The rear half of a three-pole 100 A, 400 V breaker case carries the live works on a flat metal panel, beside 25 kA arcs and terminals that warm by 80 K; 200,000 are needed a year. From the centre of the panel face (x across, y toward supply, z outward), M4 panel screws sit at x ±12.5, y ±55.5, poles at x 0 and ±25, and the cover joint at z 42, with screws at x ±12.5, y ±46.5 and 2 mm tongues reaching 5 mm down between the 17.4 mm wide arc chutes. Straps and a 29.6 mm wide frame rest at z 5 on M3 screws from behind, under a 0.5 mm insulating sheet; terminals lie at y ±57, z 24 over M6 nuts; a 10 mm crossbar (y -9.5, z 13) and a 4 mm trip bar (y -33, z 38) are laid in from the front.

Arcs and hot terminals rule out a plastic that softens, so the base is compression moulded in glass-filled polyester (BMC), a thermoset. Everything opens to the front or the back, with 0.6° of draft on the walls, so no side core is needed. That is why both bars lie in U-shaped seats, 0.2 mm wider than the bars.

Between the arc chambers the walls are 6.4 mm thick at the joint. A 2.5 mm groove for the cover's tongue then still leaves about 2 mm on each side, and gas has to turn through the groove to reach the next pole.

The floor lies 3 mm above the panel and rises to 5 mm at the screws from behind. Their heads sink in until 1.8 mm of plastic remains under them, and end 0.8 mm short of the panel. A shallow recess takes the insulating sheet.

Each terminal nut drops into a hexagonal trap, so only the screw needs a tool. A hollow behind leaves 3.2 mm under the nut instead of a thick block that would cure slowly.

CAD program (FreeCAD, mm):

```python
"""Base."""

from math import radians, tan

import FreeCAD as App
import Part
from FreeCAD import Vector

WIDTH = 75
LENGTH = 130
PITCH = 25
POLES, SIDES = (-PITCH, 0, PITCH), (-1, 1)
SEAM, DRAFT = 42, 0.6
END_W = 71.6
END_STEP = 3
CHAMBERS = ((-35.2, -14.2), (-12, 12), (14.2, 35.2))
CHAMBER_Y = 46.5
FLOOR = 3
PLAY = 0.25
ARC_WALL_Y = 13.5
ARC_Y = (15.5, 41.6)
ARC_W = 18.6
ARC_LAP = 5
TONGUE_T = 2
TONGUE_END = 43
BAY_X, BAY_Y, POLE_WALL = 15.9, -29.5, 2  # the middle chamber widens into a bay for the frame
POCKET_Y = 48.7
POCKET_W = 17
SHELF = 24
HOLLOW_Z = 15.5
TERMINAL_Y = 57
SCREW_D = 6
NUT_FLATS, NUT_H = 10, 5.2  # trap for an ISO 4032 M6 nut
MOUNT_Y = 55.5
CASE_SCREWS = [(i * PITCH / 2, j * CHAMBER_Y) for i in SIDES for j in SIDES]
CASE_SEAT = 54.5
PILOT = 2.5
BARRIER_W, BARRIER_Y = 3, 61.3  # slots for phase barriers 3 thick
REBATE_X, REBATE_Y, REBATE_Z = 35.3, 10, 8
GROOVE_Y = -6.5
PAD, BACK_SEAT = 5, 3.2
LINE_SCREW_Y, LOAD_SCREW_Y, FRAME_SCREW_Y = 32, -34, (0.3, 8.3)
BACK_SCREWS = [(x, y) for x in POLES for y in (LINE_SCREW_Y, LOAD_SCREW_Y)] + [(0, y) for y in FRAME_SCREW_Y]
BACK_W, BACK_L, BACK_T = 67, 88, 0.5
BAR = Vector(0, -9.5, 13)
TRIP = Vector(0, -33, 38)
SHAFT_D = 10
TRIP_D = 4
STRAP_T = 2.5
STRAP_R = 2
STRAP_W = 12
LEG_Y = 41.5
FOOT_Y = -19.5
ARM_T = 3
LOOP_Z = PAD + 2 * (STRAP_T + STRAP_R)
BAFFLE_Y, BAFFLE_T = 40.3, 1


def narrowing(start, end):
    """How far the draft moves a wall between two levels."""
    return abs(end - start) * tan(radians(DRAFT))


def rect(xs, ys, z, r=0, inset=0):
    """The wire of a rectangle, with rounded corners if r is given."""
    x0, x1 = min(xs) + inset, max(xs) - inset
    y0, y1 = min(ys) + inset, max(ys) - inset
    if not r:
        return Part.makePolygon([Vector(x, y, z) for x, y in ((x0, y0), (x1, y0), (x1, y1), (x0, y1), (x0, y0))])
    r -= inset
    corners = ((x0 + r, y0 + r, 180), (x1 - r, y0 + r, 270), (x1 - r, y1 - r, 0), (x0 + r, y1 - r, 90))
    arcs = [Part.makeCircle(r, Vector(x, y, z), Vector(0, 0, 1), a, a + 90) for x, y, a in corners]
    edges = []
    for arc, following in zip(arcs, arcs[1:] + arcs[:1]):
        edges += [arc, Part.makeLine(arc.Vertexes[-1].Point, following.Vertexes[0].Point)]
    return Part.Wire(edges)


def prism(xs, ys, start, end, r=0):
    """Extrudes a rectangle from one level to another; it narrows by the draft on the way."""
    return Part.makeLoft([rect(xs, ys, start, r), rect(xs, ys, end, r, narrowing(start, end))], True, True)


def disc(d, start, end, centre):
    """A round prism, with the same draft."""
    return Part.makeCone(d / 2, d / 2 - narrowing(start, end), abs(end - start),
                         Vector(*centre, start), Vector(0, 0, end - start))


def hexagon(across_flats, start, end, centre):
    """A hexagonal prism, with the same draft."""
    wires = []
    for z, flat in (start, across_flats / 2), (end, across_flats / 2 - narrowing(start, end)):
        corner = Vector(flat / tan(radians(60)) * 2, 0, 0)
        points = [Vector(*centre, z) + App.Rotation(Vector(0, 0, 1), 60 * i).multVec(corner) for i in range(6)]
        wires.append(Part.makePolygon(points + points[:1]))
    return Part.makeLoft(wires, True, True)


def hole(d, start, end, centre):
    return Part.makeCylinder(d / 2, abs(end - start), Vector(*centre, start), Vector(0, 0, end - start))


def about(centre, width):
    return centre - width / 2, centre + width / 2


def body(start, end):
    """The outside of the case, with its narrower ends."""
    middle = prism(about(0, WIDTH), about(0, LENGTH - 2 * END_STEP), start, end, 0.8)
    return middle.fuse(prism(about(0, END_W), about(0, LENGTH), start, end, 0.8)).removeSplitter()


def seat(pivot, d, top, start, end):
    """Open bearing for a bar that is laid in from the front."""
    r, flare = d / 2 + 0.1, (top - pivot.z) * tan(radians(DRAFT))
    left, right = Vector(start, pivot.y - r, pivot.z), Vector(start, pivot.y + r, pivot.z)
    arc = Part.Arc(left, Vector(start, pivot.y, pivot.z - r), right).toShape()
    sides = Part.makePolygon([right, Vector(start, pivot.y + r + flare, top),
                              Vector(start, pivot.y - r - flare, top), left])
    return Part.Face(Part.Wire([arc] + sides.Edges)).extrude(Vector(end - start, 0, 0))


LAP_X = PITCH + ARC_W / 2 + 1.5

base = body(SEAM, 0)
for x, xs in zip(POLES, CHAMBERS):
    base = base.cut(prism(xs, (-CHAMBER_Y, ARC_WALL_Y), SEAM, FLOOR, 0.8))
    base = base.cut(prism(about(x, ARC_W), (ARC_Y[0], CHAMBER_Y), SEAM, FLOOR, 0.8))
for side in SIDES:  # the ends of the bay hold the frame against the hand
    base = base.fuse(prism((side * 13, side * (BAY_X + POLE_WALL + 0.4)), (BAY_Y - 3, ARC_WALL_Y + 1), FLOOR, SEAM))
base = base.cut(prism(about(0, 2 * BAY_X), (BAY_Y, ARC_WALL_Y), SEAM, FLOOR))

for x in POLES:  # slot for the arm; ribs back the baffle and keep both straps straight
    base = base.cut(prism(about(x, ARM_T + 1.6), about(ARC_WALL_Y + 1, 6), SEAM, 14))
    for side in SIDES:
        guide = x + side * (STRAP_W / 2 + PLAY)
        base = base.fuse(prism((guide, x + side * 10), (BAFFLE_Y + BAFFLE_T + 0.15, CHAMBER_Y + 1), FLOOR, LOOP_Z))
        base = base.fuse(prism((x + side * 7.8, x + side * 10), (CHAMBER_Y - 2.5, CHAMBER_Y + 1), FLOOR, SEAM))
        base = base.fuse(prism((guide, x + side * 8.7), (FOOT_Y - 7, FOOT_Y - 2), FLOOR, PAD + STRAP_T))
base = base.removeSplitter()

for side in SIDES:  # along the arc chambers the walls take the cover's tongues and laps
    for xs, end in ((about(side * PITCH / 2, TONGUE_T + 2 * PLAY), TONGUE_END + PLAY),
                    ((side * PITCH, side * (LAP_X + PLAY)), ARC_Y[1])):
        base = base.cut(prism(xs, (ARC_Y[0], end), SEAM, SEAM - ARC_LAP - PLAY))

for centre in CASE_SCREWS:
    base = base.fuse(disc(7.6, FLOOR, SEAM, centre))
    base = base.cut(hole(PILOT, SEAM, CASE_SEAT - 26, centre))

for x in POLES:  # pocket, trap for the nut, and the hollow behind it
    for side in SIDES:
        centre = (x, side * TERMINAL_Y)
        base = base.cut(prism(about(x, POCKET_W), (side * LEG_Y, side * 67), SEAM, SHELF))
        base = base.cut(hexagon(NUT_FLATS + 0.3, SHELF, SHELF - NUT_H - 0.1, centre))
        base = base.cut(prism(about(x, POCKET_W - 2), (side * POCKET_Y, side * 67), 0, HOLLOW_Z, 1))
        base = base.cut(hole(SCREW_D + 0.6, SHELF, 0, centre))

for pivot, d in (BAR, SHAFT_D), (TRIP, TRIP_D):
    base = base.cut(seat(pivot, d, SEAM, -19, 19))

for side in SIDES:  # rebate and groove
    base = base.fuse(prism((side * (REBATE_X - 2), side * 36), (-CHAMBER_Y - 1, REBATE_Y + 2), FLOOR, REBATE_Z + 2))
    base = base.cut(prism((side * REBATE_X, side * 40), (-67, REBATE_Y), 0, REBATE_Z))
    base = base.cut(prism((side * (WIDTH / 2 - 0.7), side * 40), about(GROOVE_Y, 1.6), 0, SEAM))

for x in (-PITCH / 2, PITCH / 2):  # holes for the panel screws, slots for phase barriers
    for side in SIDES:
        for start in 0, SEAM:
            base = base.cut(disc(5, start, SEAM / 2, (x, side * MOUNT_Y)))
        base = base.cut(prism(about(x, BARRIER_W + 1.3), (side * BARRIER_Y, side * 68), 0, SEAM, 1.2))

# Screws go in from behind, under an insulating plate
base = base.cut(prism(about(0, BACK_W + 0.4), about(0, BACK_L + 0.4), 0, BACK_T + 0.1, 3))
base = base.fuse(prism(about(0, 10), (FRAME_SCREW_Y[0] - 5, ARC_WALL_Y + 1), FLOOR, PAD, 1))
for centre in BACK_SCREWS:
    base = base.fuse(disc(9.4, FLOOR, PAD, centre))
base = base.removeSplitter()
for centre in BACK_SCREWS:
    base = base.cut(disc(6.2, 0, BACK_SEAT, centre))
    base = base.cut(hole(3.4, 0, PAD, centre))

result = base.removeSplitter()
Part.show(result)
```
